Hand grip for the end of a bolt cutter's handle; two in each tool, 20,000 a year.

- It goes on a painted steel tube, 32 mm in outside diameter, open at the end and straight for more than 400 mm.
- A gloved hand pushes on it with up to 1060 N, square to the tube, often wet or greasy.
- It must close the tube's end.
- The shut tool, 8 to 9 kg, should hang by one grip from a 6 mm hook on the side facing the other handle. The tool's centre line is at least 70 mm away on that side.
- It is pushed on by hand at the end of assembly, with no tools or loose hardware.

With no hardware allowed, the grip holds by its own stretch. I mould it in black TPE with a 30.5 mm bore, which stretches by 5 % on the 32 mm tube. The bore is 127 mm deep, and a 4 mm floor closes the end.

The outside has 15 rounded ribs at 8 mm pitch, mostly 38 to 39 mm across, with grooves at least 1 mm deep between them for a wet glove. A slightly larger bead, 40 mm across, ends the grip where a hand could slide off. Total length is 131 mm.

The hanging eye is a flat tab, 4 mm thick with an 8 mm hole, reaching 37 mm from the tube's axis. It lies in the mould's parting plane, so the two halves form it and only the bore needs a sliding core. With 9 kg on one eye the stress beside the hole is about 2 MPa. The weight pulls along the tube, so it also bends the tab where it leaves the grip, 8 mm from the hole's centre: 88 N x 8 mm on a section 18 mm wide and 4 mm thick (216 mm³) gives about 3.3 MPa there. The 2 MPa is a mean: at the hole's edge the stress peaks at two to three times that, about 4 to 6 MPa. Whether the stretch alone keeps the grip on the tube under that weight is to be tested, and so is whether the eye creeps or tears when the tool is left hanging.

The model, in FreeCAD:

```python
"""Grip."""

import FreeCAD as App
import Part
from FreeCAD import Vector

TUBE_D = 32
GRIP_BORE, GRIP_END = TUBE_D - 1.5, 4  # stretched 5 % over the tube
GRIP_LIP, GRIP_PITCH, GRIP_BEAD, GRIP_GROOVE = 5, 8, 6, 1
GRIP_RIBS = [36.5, 37, 38, 39, 39, 39, 39, 38.5, 38.5, 38, 38, 38, 38.5, 38.5, 39, 39.5, 40]
GRIP_L = GRIP_LIP + (len(GRIP_RIBS) - 2) * GRIP_PITCH + GRIP_BEAD
HANGER_AT, HANGER_R, HANGER_HOLE, HANGER_T = (-28, 9.5 - GRIP_L), 9, 8, 4


def grip_outside():
    steps = [0, *(-GRIP_LIP - k * GRIP_PITCH for k in range(len(GRIP_RIBS) - 1)), -GRIP_L]
    roots = [min(pair) / 2 - GRIP_GROOVE for pair in zip(GRIP_RIBS[:1] + GRIP_RIBS, GRIP_RIBS + GRIP_RIBS[-1:])]
    points = [Vector(r, y, 0) for r, y in zip(roots, steps)]
    profile = []
    for k, d in enumerate(GRIP_RIBS):
        crest = Vector(d / 2, (steps[k] + steps[k + 1]) / 2, 0)
        profile.append(Part.Arc(points[k], crest, points[k + 1]).toShape())
    profile += Part.makePolygon([points[-1], Vector(0, -GRIP_L, 0), Vector(0, 0, 0), points[0]]).Edges
    grip = Part.Face(Part.Wire(profile)).revolve(Vector(0, 0, 0), Vector(0, 1, 0), 360)

    x, y = HANGER_AT
    z = -HANGER_T / 2
    a, b = Vector(x, y + HANGER_R, z), Vector(x, y - HANGER_R, z)
    c, d = Vector(0, y - HANGER_R, z), Vector(0, y + HANGER_R, z)
    slot = Part.Wire([
        Part.Arc(a, Vector(x - HANGER_R, y, z), b).toShape(),
        Part.LineSegment(b, c).toShape(),
        Part.Arc(c, Vector(HANGER_R, y, z), d).toShape(),
        Part.LineSegment(d, a).toShape(),
    ])
    hanger = Part.Face(slot).extrude(Vector(0, 0, HANGER_T))
    hanger = hanger.cut(Part.makeCylinder(HANGER_HOLE / 2, HANGER_T, Vector(x, y, z)))
    flats = [f for f in hanger.Faces if abs(f.normalAt(0, 0).z) > 0.99]
    hanger = hanger.makeFillet(1, [e for f in flats for e in f.Edges])
    return grip.fuse(hanger)


bore = Part.makeCylinder(GRIP_BORE / 2, GRIP_L - GRIP_END, Vector(0, 0, 0), Vector(0, -1, 0))

result = grip_outside().cut(bore)
Part.show(result)
```
